The output of a robot's large joint: it carries the gear's torque to the next link. z counts from the seam with that link into the joint.

Link side: spigot 133.94 mm across, 2 high, with a 108 mm bore; 6 mm dowel at radius 60.5, reaching z = 8; ring clamp with 15° flanks on a 150 mm rim, 3.5 thick at its edge, filling the space outside 142.8 mm up to z = 7.2.

Joint side: gear ring with its face at z = 17, bore 114, sixteen 5.5 holes on a 124 circle, and M5 threads behind it from z = 36 to 45. A 35 × 47 × 7 bearing lies at z = 11 to 18, on a 1 mm wave washer. A 26.94 mm cable sleeve passes through; its 42 mm collar fills z = 0 to 2.2, on three M3 at radius 17.5.

Load: 1,180 Nm, twisting or bending. No motor lifts it. 3,000 a year.

Nothing lifts this flange, so strength in a short length counts for more than mass. It is turned from 42CrMo4, then drilled and tapped, and the dowel's slot is milled.

Sixteen M5 × 35 screws go through it and the gear ring into the threads behind. At about 10 kN each and a friction of 0.15 they hold 16 × 10 × 0.15 × 62 = 1,490 Nm, above the 1,180. Their heads are sunk to z = 8, out of the seam, with 9 mm of steel below them.

The seam side has a 134 mm recess, 2.2 deep, for the spigot and the sleeve's collar. A radial slot takes the dowel, which only clocks the link. It lies midway between two screws.

Behind, a 113.94 mm pilot, 1.5 high, centres the gear ring. The bearing's 47 mm bore starts at z = 10, which leaves room for the wave washer, so the bearing can slide. The middle has a 27 mm hole for the sleeve.

The part in FreeCAD (millimetres):

```python
"""Large output flange."""

import math
import FreeCAD as App
import Part
from FreeCAD import Vector

HEAD = {3: 5.5, 4: 7, 5: 8.5, 6: 10, 8: 13, 10: 16}  # ISO 4762, class 12.9 in zinc flake, set with thread locker
CLEAR = {3: 3.4, 4: 4.5, 5: 5.5, 6: 6.6, 8: 9, 10: 11}
FLANK = 15  # taper of the clamp rims
RECESS = 2.2
PILOT_HEIGHT = 1.5
FLANGE_FILLET = 0.5
CLOSE = 0.01
SLIP = 0.03
BEARING_WIDTH, PRELOAD = 7, 1
CAM_RECESS = 2
NUT = 3

# Round sizes are radii; heights count from the output face into the housing.
bearing_r = 23.5
sleeve = 13.5
rim = 75
neck = 70
lip = 3.5
spigot = 67
dowel = 6
dowel_at = 60.5
pitch = 56
screws = 16
out_screw = (5, 35)
out_at = 62
flange = 17

root = lip + (rim - neck) * math.tan(math.radians(FLANK))
pilot = math.ceil(pitch + 1)
cam_at = flange + PILOT_HEIGHT + 1
cam_face = cam_at + CAM_RECESS
front_bearing = cam_face - NUT - 0.5 - BEARING_WIDTH
out_seat = out_screw[0] + 3

SLEEVE_SCREW = (3, 6)
DOWEL_OUT = 6
DOWEL_FLOAT = 0.5
LEAD_IN = 0.3


def polar(r, angle, z=0):
    return Vector(r * math.cos(math.radians(angle)), r * math.sin(math.radians(angle)), z)


def circle_of(r, count, z, start=None):
    """Points evenly round z; unless told otherwise they straddle the x axis."""
    return [polar(r, (180 / count if start is None else start) + k * 360 / count, z) for k in range(count)]


def half(section):
    """The face of a half section with corners (r, z); a third number breaks that corner with a chamfer, or, if negative, asks for a fillet."""
    corners = []
    for before, here, after in zip(section[-1:] + section[:-1], section, section[1:] + section[:1]):
        corner = Vector(here[0], 0, here[1])
        back = (Vector(before[0], 0, before[1]) - corner).normalize()
        ahead = (Vector(after[0], 0, after[1]) - corner).normalize()
        size = here[2] if len(here) > 2 else 0
        if size < 0:
            radius, angle = -size, back.getAngle(ahead) / 2
            reach = radius / math.tan(angle)
            middle = corner + (back + ahead).normalize() * (radius / math.sin(angle) - radius)
            corners.append([corner + back * reach, middle, corner + ahead * reach])
        elif size > 0:
            corners.append([corner + back * size, corner + ahead * size])
        else:
            corners.append([corner])

    edges = []
    for points, following in zip(corners, corners[1:] + corners[:1]):
        if len(points) == 3:
            edges.append(Part.Arc(*points).toShape())
        elif len(points) == 2:
            edges.append(Part.LineSegment(*points).toShape())
        edges.append(Part.LineSegment(points[-1], following[0]).toShape())
    return Part.Face(Part.Wire(edges))


def bores(mouths, d, depth):
    """What the drills and taps take away."""
    return [Part.makeCylinder(d / 2, depth, mouth) for mouth in mouths]


def dowel_slot():
    r = dowel / 2 + CLOSE
    left, right = dowel_at - DOWEL_FLOAT, dowel_at + DOWEL_FLOAT
    a, b = Vector(left, -r, RECESS), Vector(right, -r, RECESS)
    c, d = Vector(right, r, RECESS), Vector(left, r, RECESS)
    outline = Part.Wire([
        Part.LineSegment(a, b).toShape(),
        Part.Arc(b, Vector(right + r, 0, RECESS), c).toShape(),
        Part.LineSegment(c, d).toShape(),
        Part.Arc(d, Vector(left - r, 0, RECESS), a).toShape(),
    ])
    return Part.Face(outline).extrude(Vector(0, 0, DOWEL_OUT + 0.5))


# The front bearing slides in its bore, on a wave washer.
top, floor = flange + PILOT_HEIGHT, front_bearing - PRELOAD
section = [
    (sleeve, RECESS, 0.4),
    (spigot, RECESS),
    (spigot, 0, 0.4),
    # The tapered rim that the clamp draws in, and the filleted neck behind it.
    (rim, 0, 0.3),
    (rim, lip),
    (neck, root, -FLANGE_FILLET),
    (neck, flange, 0.4),
    (pilot - SLIP, flange),
    (pilot - SLIP, top, 0.4),
    (bearing_r, top, 0.5),
    (bearing_r, floor),
    (sleeve, floor),
]

d = out_screw[0]
holes = bores(circle_of(out_at, screws, RECESS), HEAD[d] + 1, out_seat - RECESS)
holes += bores(circle_of(out_at, screws, out_seat), CLEAR[d], flange - out_seat + 0.5)
# Three M3 hold the sleeve's collar; the first takes a post for the cable tie instead of a screw.
holes += bores(circle_of(sleeve + 4, 3, RECESS, 180), SLEEVE_SCREW[0], front_bearing - RECESS)

piece = half(section).revolve(Vector(0, 0, 0), Vector(0, 0, 1), 360)
piece = piece.cut(dowel_slot())

# Lead-in round the mouth of the dowel slot
mouth = Vector(dowel_at, 0, RECESS)
mouth_edges = [e for e in piece.Edges
               if abs(e.CenterOfMass.z - RECESS) < 1e-5 and e.CenterOfMass.distanceToPoint(mouth) < dowel]
piece = piece.makeChamfer(LEAD_IN, mouth_edges)

result = piece.cut(holes)
Part.show(result)
```
